The thumb works this pipette through a button on top of the plunger rod. Take the top face of the volume knob, which surrounds the rod, as datum.

- **Rod:** 2.5 mm thick, with a knurled tip 2.2 mm in diameter and 7.5 mm long. The tip's end has a 0.3 mm chamfer. Fully pressed, the end stands 3.4 mm above the datum. At rest on the highest setting it stands 22.8 mm above.
- **Knob:** its opening is 10.4 mm wide at the top and 9.9 mm at 20 mm down. To change the volume, users lift it by 2 mm; the datum is its top face when it is down. Dirt must not find it open beside the bare rod at any setting.
- **Volume screw:** it surrounds the rod inside the knob, 6.4 mm across its corners, and can rise to 20.8 mm below the datum.

Users press it all day and sometimes ram it with 40 N. It is steamed at 121 °C and wiped with ethanol. Plan for 10,000 a year.

Two limits fix the stem's length. At the highest setting it must still reach into the knob, and when fully pressed it must stay off the volume screw. At 21.8 mm under the head, it dips 0.2 mm into the knob in the first case and clears the screw by 1.2 mm in the second.

The head is 19.2 mm across and slightly domed, with a rounded rim for the thumb. Its underside stops 2.2 mm above the knob, and still 2.2 - 2 = 0.2 mm above it while the knob is lifted, so it never strikes it.

The button is injection moulded in PP, which bears steam and ethanol and lets the knurl bite. The rod's hole is 2.12 mm for a 2.2 mm tip, and 7 mm deep. Its end is closed by 2.1 mm of plastic, so a push goes straight into the rod. Even if the knurl carried nothing, 40 N on the tip's 1.6 mm flat is 40 / 2.0 = 20 MPa. Below the grip the stem is hollow, 4 to 4.4 mm wide, and clears the rod.

CAD program (OpenSCAD, mm):

```openscad
// Plunger button. Z points up along the rod's axis; z = 0 is the head's underside,
// which is 2.2 mm above the datum (the knob's top face) when fully pressed.

$fn = 96;

ROD_GRIP = 7;
ROD_TIP_D = 2.2;
BUTTON_D = 19.2;
BUTTON_T = 3.3;
STEM_L = 21.8;
ROD_SEAT = 1.2;

EDGE_R = 0.6;
ARC_STEPS = 48;
eps = 0.01;

// Domed top: an arc that is level on the axis and ends at the rim
rim = [BUTTON_D / 2 - 0.05, BUTTON_T - 0.7];
dome_drop = BUTTON_T - rim.y;
dome_r = (rim.x * rim.x + dome_drop * dome_drop) / (2 * dome_drop);

// Hollow flare of the stem: an arc through three points
flare = [[3.9, -9], [4.2, -4.5], [4.8, 0]];
flare_c = circumcentre(flare[0], flare[1], flare[2]);
flare_r = norm(flare[0] - flare_c);

function circumcentre(a, b, c) =
    let (d = 2 * (a.x * (b.y - c.y) + b.x * (c.y - a.y) + c.x * (a.y - b.y)))
    [
        ((a * a) * (b.y - c.y) + (b * b) * (c.y - a.y) + (c * c) * (a.y - b.y)) / d,
        ((a * a) * (c.x - b.x) + (b * b) * (a.x - c.x) + (c * c) * (b.x - a.x)) / d
    ];

// Full-width section of the button, with its rim rounded
module button_section() {
    offset(r = EDGE_R) offset(delta = -EDGE_R)
        polygon(concat(
            [[-BUTTON_D / 2, 0], [BUTTON_D / 2, 0]],
            [for (i = [0 : ARC_STEPS])
                let (x = rim.x * (1 - 2 * i / ARC_STEPS))
                [x, BUTTON_T - dome_r + sqrt(dome_r * dome_r - x * x)]]
        ));
}

module stem_section() {
    polygon(concat(
        [[0, ROD_SEAT], [0, -STEM_L], [3.6, -STEM_L]],
        [for (i = [0 : ARC_STEPS])
            let (z = flare[0].y + (flare[2].y - flare[0].y) * i / ARC_STEPS)
            [flare_c.x - sqrt(flare_r * flare_r - pow(z - flare_c.y, 2)), z]],
        [[flare[2].x, ROD_SEAT]]
    ));
}

// Seat for the rod's tip, opening into the hollow stem
module bore_section() {
    polygon([
        [-1, ROD_SEAT],
        [ROD_TIP_D / 2 - 0.04, ROD_SEAT],
        [ROD_TIP_D / 2 - 0.04, ROD_SEAT - ROD_GRIP],
        [2, -ROD_GRIP],
        [2.2, -STEM_L],
        [2.2, -STEM_L - eps],
        [-1, -STEM_L - eps]
    ]);
}

rotate_extrude()
    intersection() {
        difference() {
            union() {
                button_section();
                stem_section();
            }
            bore_section();
        }
        translate([0, -STEM_L - 1])
            square([BUTTON_D, STEM_L + BUTTON_T + 2]);
    }
```
